A red flag behind a window shows whether a circuit breaker is closed, and this part carries the flag on the 20 mm pull rod that joins the poles. The flag weighs 0.35 kg; its flat foot, 2 mm thick with two 5.5 mm holes 24 mm apart along the rod, must lie 18 mm above the rod's axis. The part can be slipped on before the rod's end fittings and is set to the window at assembly; after that it must neither slide nor turn, although the rod runs 108 mm at about 3 m/s and stops with an estimated 150 m/s², inside a vented outdoor beam, and 400 are needed a year.

At 400 a year a cube milled from 36 mm square bar is the simplest answer. Half its side is the 18 mm that the flag's foot needs above the rod. Aluminium 6061-T6 keeps it to about 0.09 kg, and its natural oxide protects it in the damp beam.

The rod passes a plain 20.5 mm bore, so the block slides to its place before it is fixed. One M6 set screw from below presses the rod against the top of the bore. The bore is drilled 0.25 mm below centre for that reason: with the play taken up, the rod's axis lies exactly in the middle of the block.

At the stop, flag and block pull with (0.35 + 0.09) kg × 150 m/s² = 66 N, which the set screw's grip has to hold. Tightened to 4 N m, the screw presses with about 4 / (0.2 × 0.006) = 3300 N; with a friction of 0.15 above and below the rod, that holds 2 × 0.15 × 3300 = 1000 N. But nothing in the block keeps the screw from working loose under the shocks, and a flag that has slipped can show a closed breaker as open. The set screw and the flag's two screws are therefore set with medium-strength thread locker, which cures before the breaker is first worked and still lets a hand key undo them.

Two M5 threads in the top match the flag's holes. They have 8 mm of metal above the bore, enough for short screws that don't reach the rod.

The part in OpenSCAD (millimetres):

```openscad
// Flag block.

$fn = 96;

ROD_D = 20;
FLAG_BLOCK = 36;
FLAG_SCREW_X = [-12, 12];
eps = 0.01;

// A hole down from the origin, opening the face there.
module drill(diameter, depth) {
    translate([0, 0, -depth])
        cylinder(d = diameter, h = depth + eps);
}

difference() {
    cube(FLAG_BLOCK, center = true);

    // rod bore, right through along x
    translate([0, 0, -0.25])
        rotate([0, 90, 0])
            cylinder(d = ROD_D + 0.5, h = FLAG_BLOCK + 2 * eps, center = true);

    // flag screws M5, from the top into the bore; set with thread locker
    for (x = FLAG_SCREW_X)
        translate([x, 0, FLAG_BLOCK / 2])
            drill(5, FLAG_BLOCK / 2);

    // set screw M6, from below into the bore; set with thread locker
    translate([0, 0, -FLAG_BLOCK / 2])
        rotate([180, 0, 0])
            drill(6, FLAG_BLOCK / 2);
}
```
